One side of a push button's circuit runs through this piece: it permanently joins two holes in the circuit board, and offers a fixed contact to a spring dome that is pushed down on it with up to 30 N. From the switch's axis and the board's top face, the 1.0 mm holes are at x = ±3.25, y = -2.25 mm in a 1.6 mm board; the plastic housing has its walls at x = ±3.0 mm and its cavity floor 0.9 mm up; the crown's underside rests 1.26 mm up and must close after 0.20 mm. The other terminal lies in the same floor, with edges at x = ±1.725 and y = 1.95 mm and two arms that end at y = -1.4 mm, and must stay isolated at 250 V AC, as must the dome's 4.8 mm rim, 1.15 mm up; the piece carries 50 mA, helps to hold the switch in the board before soldering, and is needed 20 million times a year.

A single strip can be both legs and contact, so there is no joint to add resistance. It is 0.2 mm brass, silver plated for contact and soldering, and stamped in a progressive die.

The strip lies flush with the cavity floor. A 2.4 mm wide tongue runs under the dome and stops at y = 1.4 mm, which leaves at least 0.52 mm to the other terminal. The dome's rim passes 0.25 mm above it, less any sag. Only the contact is raised: a 1.4 mm flat, embossed by 0.16 mm, puts its top 1.06 mm over the board, where the crown arrives after 0.20 mm. The housing's plastic backs it against the 30 N.

The legs are 0.6 mm wide with rounded tips. They turn down just outside the walls, with an inside radius of one thickness, and are formed after the housing is moulded round the flat strip. An outward kink hooks 0.25 mm below the board.

CAD program (CadQuery, mm):

```python
"""Centre terminal. Joins the front legs to the round contact under the dome's crown.

z = 0 is the strip's top, 0.9 mm above the board's top face.
"""

import cadquery as cq

SPAN, LEG_PITCH, BOARD_T = 6.5, 4.5, 1.6
LEG_L = 3.4
STROKE = 0.2
BODY = 6
FOOT_H = 0.35
NOTCH_H = 0.35
STRIP_T, LEG_W, BEND_R, TIP_R = 0.2, 0.6, 0.2, 0.25
LEG_X = BODY / 2 + BEND_R + STRIP_T / 2  # the first bend starts at the wall
KINK_X = SPAN / 2 + 0.55
KNEE_DEEP, KINK_DEEP, TIP_L = 0.9, BOARD_T + 0.25, 0.6
CONTACT_D, TONGUE_W = 1.4, 2.4
RIB_H = 0.25
ARM_END = 1.4
ROOT_R = 0.1
DOME_RISE = 0.16
PRELOAD = 0.05  # more than the 0.035 by which cavity, plunger and dome scatter
CONTACT_H = RIB_H + DOME_RISE - PRELOAD - STROKE  # the crown snaps through to just below its rim
BODY_Z = -STRIP_T - NOTCH_H
SEAT_Z = BODY_Z - FOOT_H
TIP_Z = SEAT_Z - LEG_L
LEG_LINE = [(LEG_X, -STRIP_T / 2), (LEG_X, SEAT_Z - KNEE_DEEP),
            (KINK_X, SEAT_Z - KINK_DEEP), (LEG_X, TIP_Z + TIP_L), (LEG_X, TIP_Z)]

rail_y = -LEG_PITCH / 2


def rail_line():
    """Middle line of a rail and its two legs, from tip to tip."""
    points = [(-x, rail_y, z) for x, z in reversed(LEG_LINE)] + [(x, rail_y, z) for x, z in LEG_LINE]
    return cq.Wire.makePolygon(points).fillet(BEND_R + STRIP_T / 2)


# rail and legs
strip = (
    cq.Workplane("XY", origin=(-LEG_X, rail_y, TIP_Z))
    .rect(STRIP_T, LEG_W)
    .sweep(rail_line())
    .faces("<Z")
    .edges("|X")
    .fillet(TIP_R)
)

# tongue
arm = (
    cq.Workplane("XY", origin=(0, (rail_y + ARM_END) / 2, 0))
    .rect(TONGUE_W, LEG_PITCH / 2 + ARM_END)
    .extrude(-STRIP_T)
)
root_y = rail_y + LEG_W / 2
plan = (
    cq.Workplane("XY", origin=(0, rail_y, 0))
    .rect(BODY, LEG_W)
    .extrude(-STRIP_T)
    .union(arm)
    .edges("|Z")
    .edges(cq.selectors.BoxSelector(
        (-TONGUE_W / 2 - ROOT_R, root_y - ROOT_R, -STRIP_T),
        (TONGUE_W / 2 + ROOT_R, root_y + ROOT_R, 0),
    ))
    .fillet(ROOT_R)
)

# contact: a bump with a flat top and walls at 45 degrees
bump = cq.Workplane(obj=cq.Solid.makeCone(CONTACT_D / 2 + CONTACT_H, CONTACT_D / 2, CONTACT_H))

result = strip.union(plan).union(bump).cut(bump.translate((0, 0, -STRIP_T)))
```
